A robot's wheel turns on a fixed axle, with its reducer inside. Design that axle. Distances run outward along the axis from the arm's outer face.

The arm has a 58 mm bore and six M5 threads on a 78 mm circle. The reducer, 52 mm in diameter, slides in from behind the arm. Its front face is at 31 mm, with a 32 mm pilot 3 mm long, four M4 threads on a 44 mm circle and a 12 mm shaft through the middle. Two 60 x 78 x 10 mm bearings stand side by side from 12 to 32 mm; a circlip for 60 mm shafts holds them. The turning hub starts at 6 mm, with a 73 mm bore up to the bearings. The turning end flange leaves room up to 38 mm.

Loads: 370 N at the tyre's middle, 26 mm out, and 20 Nm of reaction from the reducer. 300 a year.

Everything here is round and shares one axis, so the part is turned. The space between a 52 mm reducer and 60 mm bearings leaves little wall: with a 53 mm bore it is 3.5 mm. C45 steel gives a firm seat at that thickness. Bending at the bearing shoulder is 370 x 14 mm = 5.2 Nm, under 1 MPa.

A 3 mm spigot centres the axle in the arm. Its 92 mm flange is 5 mm thick, 1 mm short of the hub, and its six M5 screws are countersunk so that the hub clears them. A 64 mm shoulder stops the inner rings at 12 mm and passes freely through the hub's bore.

The outer end closes to a 6 mm wall with a 32 mm hole for the reducer's pilot. Four countersunk M4 screws take the 20 Nm, about 230 N each. The end lies at 37 mm, 1 mm inside the turning flange. Bearing seat and pilot are cut in one chucking, so reducer and wheel run true.

CAD program (build123d, mm):

```python
"""Spindle. The hollow axle: the reducer lies inside it, the wheel bearings on it."""

import math
from build123d import *

UP = (0, 0, 1)


def cos(degrees):
    return math.cos(math.radians(degrees))


def sin(degrees):
    return math.sin(math.radians(degrees))


def bolt_circle(d, count, z, start=0):
    return [(d / 2 * cos(start + 360 * k / count), d / 2 * sin(start + 360 * k / count), z) for k in range(count)]


CLEAR = {3: 3.4, 4: 4.5, 5: 5.5, 6: 6.6, 8: 9}
SINK = 2.24  # ISO 10642 head, in diameters
ARM_BORE = 58
ARM_PCD = 78
BEARING_BORE, BEARING_D, BEARING_W, BEARING_Z = 60, 78, 10, 12  # 6812-2RS
CLIP_Z, CLIP_GROOVE, CLIP_W = BEARING_Z + 2 * BEARING_W, 57, 2.15  # DIN 471 groove for 60
SPINDLE_FLANGE, SPINDLE_FLANGE_T, SPINDLE_SHOULDER, SPINDLE_BORE, SPINDLE_END, SPIGOT_L = 92, 5, 64, 53, 37, 3
SLIP = 0.05
LEAD_IN = 0.5
GEAR_Z = 31
GEAR_PILOT = 32
GEAR_PCD = 44
UNDER = (Align.CENTER, Align.CENTER, Align.MAX)


def seats(points, way):
    """Places at the points, with z along the way."""
    return [Location(Plane(point, z_dir=way)) for point in points]


def drill(points, way, d, deep):
    """Holes into a face that looks along the way."""
    with Locations(seats(points, way)):
        Cylinder(d / 2, deep, align=UNDER, mode=Mode.SUBTRACT)


def countersink(points, way, size, deep):
    drill(points, way, CLEAR[size], deep)
    with Locations(seats(points, way)):
        Cone(size / 2, SINK * size / 2, (SINK - 1) * size / 2, align=UNDER, mode=Mode.SUBTRACT)


def outline(points, r=0):
    """A face through the points, its corners rounded."""
    if sum(a[0] * b[1] - a[1] * b[0] for a, b in zip(points, [*points[1:], points[0]])) < 0:
        points = points[::-1]
    with BuildSketch() as sketch:
        Polygon(*points, align=None)
        if r:
            fillet(sketch.vertices(), r)
    return sketch.face()


def half_section(points):
    """The face to revolve about z, from (diameter, z) points."""
    return Plane.XZ * outline([(d / 2, z) for d, z in points])


def spindle_profile():
    """Outside of the spindle, from its outer end inward, and its inside, back outward, as (diameter, z)."""
    c, spigot = LEAD_IN, ARM_BORE - SLIP
    nose = [(BEARING_BORE - 2, SPINDLE_END), (BEARING_BORE, SPINDLE_END - 1), (BEARING_BORE, BEARING_Z), (SPINDLE_SHOULDER, BEARING_Z),
            (SPINDLE_SHOULDER, SPINDLE_FLANGE_T), (SPINDLE_FLANGE, SPINDLE_FLANGE_T)]
    back = [(SPINDLE_FLANGE, 0), (spigot, 0), (spigot, c - SPIGOT_L), (spigot - 2 * c, -SPIGOT_L)]
    bore = [(SPINDLE_BORE + 2 * c, -SPIGOT_L), (SPINDLE_BORE, c - SPIGOT_L), (SPINDLE_BORE, GEAR_Z), (GEAR_PILOT + 2 * c, GEAR_Z),
            (GEAR_PILOT, GEAR_Z + c), (GEAR_PILOT, SPINDLE_END)]
    return nose, back, bore


nose, back, bore = spindle_profile()
with BuildPart() as spindle:
    revolve(half_section(nose + back + bore), Axis.Z)
    groove = [(CLIP_GROOVE, CLIP_Z), (BEARING_D, CLIP_Z), (BEARING_D, CLIP_Z + CLIP_W), (CLIP_GROOVE, CLIP_Z + CLIP_W)]
    revolve(half_section(groove), Axis.Z, mode=Mode.SUBTRACT)
    countersink(bolt_circle(ARM_PCD, 6, SPINDLE_FLANGE_T), UP, 5, SPINDLE_FLANGE_T)
    countersink(bolt_circle(GEAR_PCD, 4, SPINDLE_END), UP, 4, SPINDLE_END - GEAR_Z)

result = spindle.part
```
